On a robot's elbow, loose cables cross a flat iron shelf before they enter the hollow forearm. They need a cover that lets them slide and twist.

Datum on the shelf: x toward the wrist, y left, z up.

- Room: x = 15 to 259, y = −136 to 52. The shelf may be tapped.
- Front: the cables go into a tube of 54 mm bore, centred on y = 0, z = 47.
- Back: they pass at y = −95 to 20, up to z = 80.
- Left: a 32 mm bundle in a 42 mm clamp ring comes in at x = 185, z = 28.
- Left, above: two motor plugs reach in to y = 20 at x = 35 to 90. Their axes are at z = 128, and their leads drop to the shelf.
- Card dust, 5 to 40 °C, flame-retardant.
- 60 a year.

Four groups of lines enter from three sides, so the cover is a box, open below, with a notch for each. It is moulded in PC-ABS V0 with 3 mm walls. Sixty a year hardly carries a mould, so the tool must be a plain two-part one. The walls have 1.1° of draft, and the notches' sides lean 3.5°, so core and cavity shut off against each other without slides.

The box is 238 x 170 and 128 high, level with the plugs' axes. The notches are 70 x 88 at the front, 122 x 85 at the back and 70 x 60 for the bundle. The plugs' notch is 64 wide and runs up through the roof, so the cover lifts off without unplugging the motor.

Three M5 screws stand in wells with 4 mm floors, placed beside the cables' paths. Their 5.8 mm holes allow for shrinkage. Inside, the wells meet the roof in 1.5 mm radii.

CAD program (FreeCAD, mm):

```python
"""Tube cover."""

import math

import FreeCAD as App
import Part
from FreeCAD import Vector

NX = Vector(-1, 0, 0)
PX = Vector(1, 0, 0)
PY = Vector(0, 1, 0)
PZ = Vector(0, 0, 1)
COUNTERBORE = {3: 6.5, 4: 8, 5: 10, 6: 11, 8: 15, 10: 18, 12: 20, 16: 26, 20: 33}
MOULD_DRAFT, SHUT_OFF, HOOD_WALL, HOOD_FLOOR = 1.1, 3.5, 3, 4
HOOD_FILLET = HOOD_WALL / 2
SLOPE = math.tan(math.radians(MOULD_DRAFT))


def drafted(u0, u1, v0, v1, r, length, edge):
    """A rounded block that tapers away from z = 0, with its far edge rounded."""
    inset = length * SLOPE
    left, right, front, back = u0 + r, u1 - r, v0 + r, v1 - r
    along_x = Part.Face(Part.makePolygon([
        Vector(left, v0, 0), Vector(left, v1, 0),
        Vector(left, v1 - inset, length), Vector(left, v0 + inset, length),
        Vector(left, v0, 0)])).extrude(Vector(right - left, 0, 0))
    along_y = Part.Face(Part.makePolygon([
        Vector(u0, front, 0), Vector(u1, front, 0),
        Vector(u1 - inset, front, length), Vector(u0 + inset, front, length),
        Vector(u0, front, 0)])).extrude(Vector(0, back - front, 0))
    corners = []
    for u, v, angle in [(right, back, 0), (left, back, 90), (left, front, 180), (right, front, 270)]:
        at = Vector(u, v, 0)
        corners.append(Part.makeCone(r, r - inset, length, at, PZ, 90).rotated(at, PZ, angle))
    block = along_x.multiFuse([along_y] + corners).removeSplitter()
    return block.makeFillet(edge, [e for e in block.Edges if e.CenterOfMass.z > length - 0.01])


def hood_shape(wall=0):
    """A cover's outside, or the room within its wall."""
    top, well = HEIGHT - wall, COUNTERBORE[SIZE] / 2 + 0.8 * wall
    u0, u1, v0, v1, r = OUTLINE
    shape = drafted(u0 + wall, u1 - wall, v0 + wall, v1 - wall, r - wall, top, EDGE - wall)
    for u, v in SCREWS:
        foot = Vector(u, v, 0 if wall else HOOD_FLOOR)
        shape = shape.cut(Part.makeCone(well, well + HEIGHT * SLOPE, HEIGHT, foot, PZ)).removeSplitter()
    if wall:
        # the edges where the screw wells meet the ceiling and its rounded rim
        rims = []
        for e in shape.Edges:
            first, last = e.ParameterRange
            p = e.valueAt((first + last) / 2)
            if p.z > 0.75 * top and any(
                    abs(math.hypot(p.x - u, p.y - v) - well - p.z * SLOPE) < 0.002 for u, v in SCREWS):
                rims.append(e)
        shape = shape.makeFillet(HOOD_FILLET, rims)
    return shape


def notch(at, out, wide, high, deep=12):
    """A round-topped way through a wall, flared towards the open foot."""
    r, flare = min(wide, high) / 3, high * math.tan(math.radians(SHUT_OFF))
    along = PX if out.y else PY

    def point(u, v):
        return Vector(at[0], at[1], 0) + along * u + PZ * v

    def on_corner(side, angle):
        a = math.radians(angle)
        return point(side * (wide / 2 - r + r * math.cos(a)), high - r + r * math.sin(a))

    a = math.radians(SHUT_OFF)
    foot_u, foot_v = wide / 2 + flare - r + r * math.cos(a), r * math.sin(a) - r
    middle = (SHUT_OFF + 90) / 2
    wire = Part.Wire([
        Part.makeLine(point(-foot_u, foot_v), point(foot_u, foot_v)),
        Part.makeLine(point(foot_u, foot_v), on_corner(1, SHUT_OFF)),
        Part.Arc(on_corner(1, SHUT_OFF), on_corner(1, middle), on_corner(1, 90)).toShape(),
        Part.makeLine(on_corner(1, 90), on_corner(-1, 90)),
        Part.Arc(on_corner(-1, 90), on_corner(-1, middle), on_corner(-1, SHUT_OFF)).toShape(),
        Part.makeLine(on_corner(-1, SHUT_OFF), point(-foot_u, foot_v)),
    ])
    return Part.Face(wire).extrude(out * -deep)


ELBOW_PARTING = 65
SHELF_Z = 178
ELBOW_CLAMP_AT = (185, ELBOW_PARTING, SHELF_Z)  # the bundle's clamp, with z from the elbow's axis; only its x is used here
HAIRPIN_AT = (-112, -10)
HAIRPIN_WAYS = (-38, 122), (HAIRPIN_AT[1], 178)  # middle and width, along y, of notches for the loose cables: this cover's back notch, then one in a cover farther back
OUTLINE = (18, 256, -124, 46, 16)
HEIGHT, EDGE, SIZE = 128, 12, 5
SCREWS = [(45, -40), (234, -102), (234, 25)]
WAYS = [((17, HAIRPIN_WAYS[0][0]), NX, HAIRPIN_WAYS[0][1], 85),
        ((257, -2), PX, 70, 88),
        ((ELBOW_CLAMP_AT[0], 47), PY, 70, 60),
        ((64, 47), PY, 64, 150, 30)]

cover = hood_shape().cut(hood_shape(HOOD_WALL))
for way in WAYS:
    cover = cover.cut(notch(*way))
# ISO 273 coarse, for the moulding's shrinkage.
for u, v in SCREWS:
    cover = cover.cut(Part.makeCylinder((SIZE + 0.8) / 2, HOOD_FLOOR, Vector(u, v, 0), PZ))

result = cover.removeSplitter()
Part.show(result)
```
